Close the rear of a hollow robot joint, indoors, to IP54, 1,500 a year: from the ledge that carries the cover (z = 0, rear positive), it enters a 70 mm bore 5.3 deep, takes four M3 screws on a 64 circle from 60°, centres a 20 mm bearing bore at z −5.6 to −1.6 with a 0.7 wave washer space behind, and passes 16 mm of cables. A drive board below has parts up to z 2.6 and six hot transistors, 13×9 overall, tops at z 0.7, centred 23.3 out at 300°. Leave rear access to these connectors (direction: out, left; size out×across): power 222°: 26.2, ±2.65; 10.2×5.2; CAN 66.5°: 19.7, 12.6 and 19.8; 4.25×5.75; I/O 40°: 24.7, −1.1; 4.25×15.75; RS485 40°: 23.8, 11.4; 2.9×5; battery 211°: 26.9, −6.4; 7×4.25; and provide four M3 accessory threads on the 64 circle from 86.5°.

The cover has to locate a bearing, cool six transistors and open over the arm's connectors. I turn it from 6061-T6, which conducts heat well, then mill the cavity and windows.

- A 19.98 mm spigot with an 18 mm bore carries the bearing and lets the cables through.
- The cavity's roof lies at z 2.9, 0.3 above the tallest parts that it covers, and is 2.4 thick.
- Over the transistors the metal comes down to z 1.45. That leaves 0.75 for a 1 mm thermal pad, squeezed by a quarter. Crossed slots, 2.8 deep, cut cooling pins into the rear face above.
- The power window leaves at least 0.55 round the plugs.
- The I/O window reaches into one screw's pocket. Below the pocket's floor a 6.6 mm ring stays whole, so the 5.5 mm screw head bears all round.
- The cavity's inside corners suit a 3 mm cutter.

Eight blind M2 threads complete the face.

Alone, the cover misses IP54: its windows open straight onto the drive board, and beside the CAN sockets 3.3 mm stays free. So I ask the joint's designer for a closed hood over this face, 80 mm across and 40 deep inside. The power connectors stand 4 out of the face, which leaves 36 for their plugs and the cables' bends. The hood needs a gasket on the 5 mm rim round the 70 mm bore, sealing washers under its screws in the M3 accessory threads, and glands for the cables. A plain grommet in the 18 mm bore would leave gaps between the cables, so a rubber cap closes it under the hood: a collar 1 thick, glued into the bore, leaves 16 for the cables, and a 30 mm end behind it has a tight hole for each. Without hood and cap the joint isn't IP54. The hood shuts in the cooling pins, so the transistors' temperature has to be measured under it at rated load.

The model, in build123d:

```python
"""Rear cover. Heights count from the joint's output face, so the ledge, z = 0 in the brief, lies at 58.9 here."""

from math import cos, radians, sin, tan
from build123d import *

length = 64.2
bore_d = 18
cover_d = 70
slip = 0.04
pilot_play = 0.02
pitch = {1.6: 0.35, 2: 0.4, 2.5: 0.45, 3: 0.5}
clear = {1.6: 1.8, 2: 2.2, 2.5: 2.9, 3: 3.4}
washer_room = 0.7
tube_bearing, tube_bearing_z = (20, 27, 4), 53.3  # 6704
tube_washer_seat = tube_bearing_z + tube_bearing[2] + washer_room
cover_screw_r, cover_screw_angles, cover_screw_seat, cover_screw_pocket = 32, range(60, 420, 90), 62, 6.2
accessory_angles, accessory_thread, accessory_mouth = [a + 26.5 for a in cover_screw_angles], 3.6, 3.6  # these hold the hood
bore_holes = [(11.3, a) for a in (49, 146, 270.5)]  # radius, angle
face_holes = [(12.9, 112), (14, 333.5), (25.7, 180), (25.2, 242), (17.6, 235)]
small_thread, small_mouth = 2.4, 2.4
power_angle, battery_angle, can_angle, io_angle = 222, 211, 66.5, 40
windows = [  # direction; from and to along it; from and to across it
    (power_angle, 20.3, 31.9, -5.8, 5.8),
    (battery_angle, 22, 32.7, -10.1, -3),
    (can_angle, 17.2, 22.2, 7.6, 26),
    (can_angle, 20, 25.3, 10, 23.3),
    (io_angle, 21.6, 27.5, -10.4, 15),
    (io_angle, 25, 30.2, -6.3, 4.2),
    (io_angle, 21, 25, -10.4, 7.4),
]
window_corner, window_chamfer, relief_inset, bore_chamfer = 1.1, 0.3, 0.7, 0.75
screw_land_d = 6.6  # under the pockets' floors the windows leave this ring whole round each screw
field_r, field_angle, field_heading, field_depth = 21.7, 299.5, 303, 2.8
long_slots, long_slot_pitch, long_slot = 3, 3.2, (21.6, 2.2)
cross_slots, cross_slot_pitch, cross_slot = 5, 4.4, (10.6, 1)
board_angle = 30
cover_seat, cover_bottom, ceiling, cavity_d, cover_hub_d, cover_shoulder_d = 58.9, 53.5, 61.8, 66.8, 26.4, 23
sink_z, sink_w, sink_angle = 60.35, 15.2, board_angle - 90


def polar(r, angle, z=0):
    return (r * cos(radians(angle)), r * sin(radians(angle)), z)


def spot(angle, along, across=0, z=0):
    """A place so far along a direction and so far across it, with its x axis in that direction."""
    return Rot(0, 0, angle) * Pos(along, across, z)


def around(r, angles, z=0):
    return [spot(a, r, 0, z) for a in angles]


def corners(profile):
    """The (radius, z) corners of a profile that is given as (diameter, z) or (diameter, z, chamfer)."""
    points = [Vector(p[0] / 2, p[1]) for p in profile]
    out = []
    for k, (point, given) in enumerate(zip(points, profile)):
        sides = (points[k - 1], points[(k + 1) % len(points)])
        out += [point + (side - point).normalized() * given[2] for side in sides] if len(given) > 2 else [point]
    return [(p.X, p.Y) for p in out]


def half_section(profile):
    with BuildSketch(Plane.XZ) as section:
        Polygon(*corners(profile), align=None)
    return section.sketch


def at_height(z, sketch):
    return sketch.moved(Pos(0, 0, z))


def drill_depth(size, thread):
    return thread + 2 * pitch[size]


def tapped_hole(size, thread, point=118):
    """The room of a blind tapped hole, from z = 0 downward."""
    core, depth = size - pitch[size], drill_depth(size, thread)
    tip = core / 2 / tan(radians(point / 2))
    with BuildPart() as hole:
        revolve(half_section([(0, -depth - tip), (core, -depth), (core, -thread), (size, -thread), (size, 0), (0, 0)]), Axis.Z)
    return hole.part


def cut_holes(places, d, depth):
    """Cuts a flat-ended hole from each place upward."""
    with Locations(*places):
        Cylinder(d / 2, depth, align=(Align.CENTER, Align.CENTER, Align.MIN), mode=Mode.SUBTRACT)


cover_profile = [
    (bore_d, cover_bottom, 0.2), (tube_bearing[0] - pilot_play, cover_bottom, 0.3), (tube_bearing[0] - pilot_play, tube_washer_seat),
    (cover_shoulder_d, tube_washer_seat, 0.2), (cover_shoulder_d, cover_seat), (cover_d - 2 * slip, cover_seat, 0.3),
    (cover_d - 2 * slip, length, 0.5), (bore_d, length, bore_chamfer)]


def cover_cavity(deeper_part):
    """The room over the drive, between hub, rim and screw bosses; its deeper part spares the heat sink and the small threads."""
    bosses = [(cover_screw_r, a, 8) for a in cover_screw_angles] + [(cover_screw_r, a, 5.6) for a in accessory_angles]
    with BuildSketch() as room:
        with Locations(Rot(0, 0, sink_angle)):
            Circle(cavity_d / 2)
            Circle(cover_hub_d / 2, mode=Mode.SUBTRACT)
            if deeper_part:
                Rectangle(cover_d / 2, sink_w, align=(Align.MIN, Align.CENTER), mode=Mode.SUBTRACT)
                bosses += [(r, a, 4) for r, a in face_holes]
        for r, angle, width in bosses:
            toward_wall = 5 if r > (cavity_d + cover_hub_d) / 4 else -5
            with Locations(spot(angle, r + toward_wall)):
                SlotCenterToCenter(10, width, mode=Mode.SUBTRACT)
        offset(amount=-1.6)
        offset(amount=1.6)  # corners for a 3 mm cutter
    return room.sketch


def cover_windows():
    with BuildSketch() as openings:
        for angle, near, far, right, left in windows:
            with Locations(spot(angle, (near + far) / 2, (right + left) / 2)):
                RectangleRounded(far - near, left - right, window_corner)
                if angle == power_angle:  # reliefs for the plugs' square corners
                    with GridLocations(far - near - 2 * relief_inset, left - right - 2 * relief_inset, 2, 2):
                        Circle(window_corner)
    return openings.sketch


def lower_windows():
    """The windows under the floors of the screw pockets."""
    with BuildSketch() as openings:
        add(cover_windows())
        with Locations(*around(cover_screw_r, cover_screw_angles)):
            Circle(screw_land_d / 2, mode=Mode.SUBTRACT)
        screw = Vector(polar(cover_screw_r, cover_screw_angles[0]))
        fillet(openings.vertices().sort_by_distance(screw)[:2], window_corner)
    return openings.sketch


field_place = Pos(polar(field_r, field_angle)) * Rot(0, 0, field_heading)


def field_long_slots():
    """With the cross slots these leave eight cooling pins, and twelve teeth round them."""
    with BuildSketch() as slots:
        with GridLocations(0, long_slot_pitch, 1, long_slots):
            SlotOverall(*long_slot)
    return slots.sketch.moved(field_place)


def field_cross_slots():
    with BuildSketch() as slots:
        with GridLocations(cross_slot_pitch, 0, cross_slots, 1):
            SlotOverall(*cross_slot, rotation=90)
    return slots.sketch.moved(field_place)


def screw_pockets():
    with BuildSketch() as pockets:
        with Locations(*around(cover_screw_r + 2.5, cover_screw_angles)):
            SlotCenterToCenter(5, cover_screw_pocket)
    return pockets.sketch


accessories, small_holes = around(cover_screw_r, accessory_angles, length), [polar(r, a, length) for r, a in bore_holes + face_holes]
with BuildPart() as cover:
    revolve(half_section(cover_profile), Axis.Z)
    extrude(at_height(sink_z, cover_cavity(True)), ceiling - sink_z, dir=(0, 0, 1), mode=Mode.SUBTRACT)
    extrude(at_height(cover_seat, cover_cavity(False)), sink_z - cover_seat, dir=(0, 0, 1), mode=Mode.SUBTRACT)
    extrude(at_height(cover_seat, lower_windows()), cover_screw_seat - cover_seat, mode=Mode.SUBTRACT)
    extrude(at_height(cover_screw_seat, cover_windows()), length - cover_screw_seat, mode=Mode.SUBTRACT)
    extrude(at_height(cover_screw_seat, screw_pockets()), length - cover_screw_seat, mode=Mode.SUBTRACT)
    outside = cover.faces().sort_by(Axis.Z)[-1]
    chamfer(outside.edges().filter_by(lambda edge: edge.geom_type == GeomType.LINE or edge.radius < bore_d / 2), window_chamfer)
    extrude(at_height(length, field_long_slots()), -field_depth, mode=Mode.SUBTRACT)
    extrude(at_height(length, field_cross_slots()), -field_depth, mode=Mode.SUBTRACT)
    cut_holes(around(cover_screw_r, cover_screw_angles, cover_seat), clear[3], length - cover_seat)
    for places, size, thread, mouth in ((accessories, 3, accessory_thread, accessory_mouth), (small_holes, 2, small_thread, small_mouth)):
        hole = tapped_hole(size, thread, 180)
        with Locations(*places):
            add(hole, mode=Mode.SUBTRACT)
            CounterSinkHole(size / 2, mouth / 2, thread, 90)

result = cover.part
```
